- Guides and seals a piston rod where it leaves an air cylinder, and stops the piston on its way down.
- Datum: the cylinder's floor, heights upward, mm.
- Rod: 13.95 diameter, hard chromed, strokes 19.2 at about 190 mm/s. It can push sideways with 1,940 N.
- Housing: a 22 bore through a wall 4.5 thick below the floor. Sliding jaws pass directly under the wall.
- Piston: comes down over the bush with a recess 29 across, and must land at height 4.9 with up to 1,570 N.
- Air at 8 bar above; a greased, vented chamber below. No leak along the rod or round the bush.
- 600 a year.

With only 4.5 of wall, a seal and a bearing do not both fit below the floor. I let the flange rise into the piston's recess and put the rod's ring there, in a groove 2.5 wide. That leaves 5.4 of unbroken bearing underneath, and 1,940 / (14 x 5.4) is 26 MPa, which greased phosphor bronze can carry.

The flange is 28 across, 0.5 clear of the recess all round, and its top is the piston's stop. Below it a shoulder of 25 bears metal to metal on the floor, so the landing force doesn't rest on the press fit. The shoulder is 0.8 high, and a 1 mm ring round it is squeezed by a fifth.

The seat is turned to 22.06 for a press fit and ends 0.2 short of the wall's underside, clear of the jaws. Seat, bore and groove come from one chucking, so they are concentric.

The model, in OpenSCAD:

```openscad
// Rod bush. z = 0 is the top of its flange.

$fn = 96;

BREAK = 0.3;  // broken edges and mouths of holes
FLOOR_Z = 43;  // the cylinder's floor, here counted from the housing's far face
FLOOR_GAP = 0.5;  // under the piston, jaws open
PISTON_GROOVE_W = 3.15;
BAND_GROOVE_W = 2.65;
LAND = 0.9;  // on the piston, under and over its guide band
TOP_LAND = 1;
RING_GROOVE_Z = 2 * LAND + BAND_GROOVE_W;
PISTON_T = RING_GROOVE_Z + PISTON_GROOVE_W + TOP_LAND;
HUB_T = 2.7;  // of the piston, between the rod and the head of the screw that holds them together
SOCKET_DEPTH = 1.5;  // the rod's end sits in the piston
RECESS_DEPTH = PISTON_T - HUB_T - SOCKET_DEPTH;
ROD_BORE = 14;  // H7
BUSH_SEAT = 22;
BUSH_D = BUSH_SEAT + 0.06;
BUSH_TOP_Z = FLOOR_Z + FLOOR_GAP + RECESS_DEPTH;  // stops the opening piston
BUSH_L = 9.2;  // ends just over the jaws
FLANGE_D = 28;
FLANGE_T = BUSH_TOP_Z - FLOOR_Z;
BUSH_RING = [25, 1];  // under the flange, round the shoulder that bears on the housing
SHOULDER_H = 0.8 * BUSH_RING[1];
BUSH_GROOVE_D = 17.4;  // in the flange, so that the bearing below is unbroken
BUSH_GROOVE_W = 2.5;
BUSH_LAND = 1;  // above the groove
EPS = 0.01;

// Half section: x is the radius, y the height
module bush_profile() {
    difference() {
        polygon([
            [ROD_BORE / 2 + BREAK, 0],
            [ROD_BORE / 2, -BREAK],
            [ROD_BORE / 2, -BUSH_L + BREAK],
            [ROD_BORE / 2 + BREAK, -BUSH_L],
            [BUSH_D / 2 - BREAK, -BUSH_L],
            [BUSH_D / 2, -BUSH_L + BREAK],
            [BUSH_D / 2, -FLANGE_T],
            [BUSH_RING[0] / 2, -FLANGE_T],
            [BUSH_RING[0] / 2, -FLANGE_T + SHOULDER_H],
            [FLANGE_D / 2, -FLANGE_T + SHOULDER_H],
            [FLANGE_D / 2, -BREAK],
            [FLANGE_D / 2 - BREAK, 0]
        ]);
        translate([ROD_BORE / 2 - EPS, -BUSH_LAND - BUSH_GROOVE_W])
            square([(BUSH_GROOVE_D - ROD_BORE) / 2 + EPS, BUSH_GROOVE_W]);
    }
}

rotate_extrude()
    bush_profile();
```
